Where the encoder's cable leaves a motor's cover, this part keeps out dust and splashes and grips the cable's jacket, 6.5 mm in diameter, against a tug. From the cover's outer face, a 9 mm hole runs 7.9 mm inward; outward, a screwed-on clamp forms a round pocket that tapers from 12 mm at the face to 11 mm at its roof, 6 mm out, with a 7 mm hole for the cable. The clamp's feet come to rest on the cover, oil mist is about, and 6,000 parts a year are needed.

Rubber hardly changes its volume, and the shape uses that. The bush's head is 7 mm high for a pocket of 6 mm, so the clamp presses it 1 mm short. Round the cable the pocket holds about 425 mm³ and the head has about 498, so only 85% fits. The rest has to press on the jacket and into every gap.

The head tapers from 12 to 10.6 mm, slimmer than the pocket at its tip, so the clamp slips over it before it begins to squeeze. A 6.1 mm bore already holds the 6.5 mm jacket before that.

A nose 7.5 mm long fills nearly the whole hole in the wall, 9 mm across at the face and 8.8 at its end, so that it starts easily.

NBR stands oil. The bush is pressed and cured from a weighed charge, in a simple open-and-shut mould.

The part in CadQuery (millimetres):

```python
"""Outlet bush."""

import cadquery as cq

OUTLET_HOLE = 9
OUTLET_WALL = 7.5
CLAMP_H = 8
CLAMP_ROOF = 2
BUSH_D, BUSH_TIP_D, BUSH_SQUEEZE, BUSH_BORE = (12, 11), 10.6, 1, 6.1  # BUSH_D is the clamp's pocket at the face, where the head is as wide, and at its roof; it has room for 85% of the bush's head, and the rest grips the jacket

high = CLAMP_H - CLAMP_ROOF + BUSH_SQUEEZE  # the clamp presses it short, and so onto the cable
nose = [(BUSH_BORE / 2, -OUTLET_WALL), (OUTLET_HOLE / 2 - 0.1, -OUTLET_WALL), (OUTLET_HOLE / 2, 0)]  # it fills the hole in the wall
bush = (
    cq.Workplane("XZ")
    .polyline([*nose, (BUSH_D[0] / 2, 0), (BUSH_TIP_D / 2, high), (BUSH_BORE / 2, high)])
    .close()
    .revolve(360, (0, 0, 0), (0, 1, 0))
)

result = bush
```
